Design the nut by which a vertical M4 x 0.7 threaded steel rod raises and lowers the arm of a small laboratory printer. It sits on top of a nylon boss 23 mm across, coaxial with the rod; the upper 13 mm of the boss may be bored or drilled, and a 6 mm clearance hole for the rod runs on below. The arm's 10 N hangs on the nut all the time, and the motor can push or pull with up to 70 N when the arm meets a stop. It travels at 1.5 mm/s, with little grease and no regular service. Production is 50 a year.

Brass runs well on a steel thread with little grease and turns freely, so the nut is turned from C360 bar, drilled and tapped.

The thread is 11 mm long, nearly 16 turns. Each turn offers about 4.3 mm², so 70 N presses with 70 / 68 = 1 MPa, low enough for slow wear.

A hub of 9 mm diameter and 8 mm length sinks into the boss and centres the nut. The flange is 22 mm across and 3 mm thick, just inside the 23 mm boss. Four 3.2 mm holes on a 16 mm circle take 2.9 mm tapping screws. On that circle the nylon is about equally thick on both sides of each screw: 1.9 mm toward the hub's bore and 2.05 mm toward the outside.

The arm hangs from the flange, so its weight pulls on these screws: 2.5 N each, and 17.5 N each at a stall upward.

The model, in build123d:

```python
"""Z nut."""

import math
from build123d import *

LEAD_IN = 0.4
NUT_HUB = 9
NUT_FLANGE = 22
NUT_FLANGE_T = 3
NUT_PCD = 16
NUT_HOLES = [(NUT_PCD / 2 * math.cos(math.radians(a)), NUT_PCD / 2 * math.sin(math.radians(a))) for a in (45, 135, 225, 315)]
PUSHER_T = 8
CUT = Mode.SUBTRACT
WAYS = {"x": (1, 0, 0), "y": (0, 1, 0), "z": (0, 0, 1)}


def prism(sketch, span, axis="z", mode=Mode.ADD):
    """Extrudes a sketch over a span of an axis; the sketch is drawn in the other two coordinates."""
    plane = {"x": Plane.YZ.offset(span[0]), "y": Plane.XZ.offset(-span[0]), "z": Plane.XY.offset(span[0])}[axis]
    extrude(plane * sketch, span[1] - span[0], dir=WAYS[axis], mode=mode)


def bosses(d, points, span, axis="z", mode=Mode.ADD):
    with BuildSketch() as s:
        with Locations(*points):
            Circle(d / 2)
    prism(s.sketch, span, axis, mode)


def holes(d, points, span, axis="z"):
    bosses(d, points, span, axis, CUT)


def turned(profile, at=(0, 0), axis="z", mode=Mode.ADD):
    """Revolves a profile of (radius, place along the axis) about a line through at."""
    origin = {"x": (0, *at), "y": (at[0], 0, at[1]), "z": (*at, 0)}[axis]
    radial = Vector(WAYS["y" if axis == "x" else "x"])
    with BuildSketch(Plane(origin, x_dir=radial, z_dir=radial.cross(Vector(WAYS[axis])))) as s:
        Polygon(*profile, align=None)
    revolve(s.sketch, Axis(origin, WAYS[axis]), mode=mode)


thread = 4
hole = 3.2
collar = 0

r, f, c = NUT_HUB / 2, NUT_FLANGE / 2, LEAD_IN
above = [(5, NUT_FLANGE_T), (5, NUT_FLANGE_T + collar), (0, NUT_FLANGE_T + collar)] if collar else [(0, NUT_FLANGE_T)]
with BuildPart() as p:
    turned([(0, -PUSHER_T), (r - c, -PUSHER_T), (r, c - PUSHER_T), (r, 0), (f, 0), (f, NUT_FLANGE_T), *above])
    holes(thread, [(0, 0)], (-PUSHER_T, NUT_FLANGE_T + collar))
    holes(hole, NUT_HOLES, (0, NUT_FLANGE_T))

result = p.part
```
